- Lugs in pairs hold the eyes of two hydraulic cylinders on a boom. Datum: the pin axis.
- The eye is 41 wide and up to 36 in outside diameter; the lugs of a pair stand 42 apart. The pin is 15.9 in diameter.
- Each pair stands on a tube face 50 wide. The pin axis may lie 25 to 40 from that face.
- One pair takes up to 7.3 kN, mostly toward the tube. The other takes 7.2 kN nearly parallel to the tube's face, in both directions.
- Both holes of a pair must line up well enough for the pin to go in by hand.
- 800 a year.

The sideways pull decides the shape. Each lug takes half of 7.2 kN at the height of the pin, so I keep that height to 32, which still leaves 14 between the largest eye and the tube. At the foot this gives 3.6 kN x 32 mm = 115 N m. A plate 8 thick and 44 wide there sees 45 MPa, which S235 carries easily. Pressure in the hole is 3,650 N / (16 x 8) = 29 MPa.

The outline is a straight foot that runs into a round top of radius 22, leaving 14 of metal around the 16 mm hole. It is laser cut flat, with no bends and no left or right hand, so one part serves both pairs.

The laser cuts only a pilot hole. Each pair is reamed in line after welding, because weld shrinkage would otherwise tip the two holes against each other and the pin would bind.

CAD program (CadQuery, mm):

```python
"""Lug."""

import cadquery as cq

PLATE_T = 8
LUG_W = 44
LUG_H = 32
EYE_BORE = 16

r = LUG_W / 2

result = (
    cq.Workplane("XY")
    .moveTo(-r, 0)
    .lineTo(-r, -LUG_H)
    .lineTo(r, -LUG_H)
    .lineTo(r, 0)
    .threePointArc((0, r), (-r, 0))
    .close()
    .moveTo(0, 0)
    .circle(EYE_BORE / 2)
    .extrude(PLATE_T)
)
```
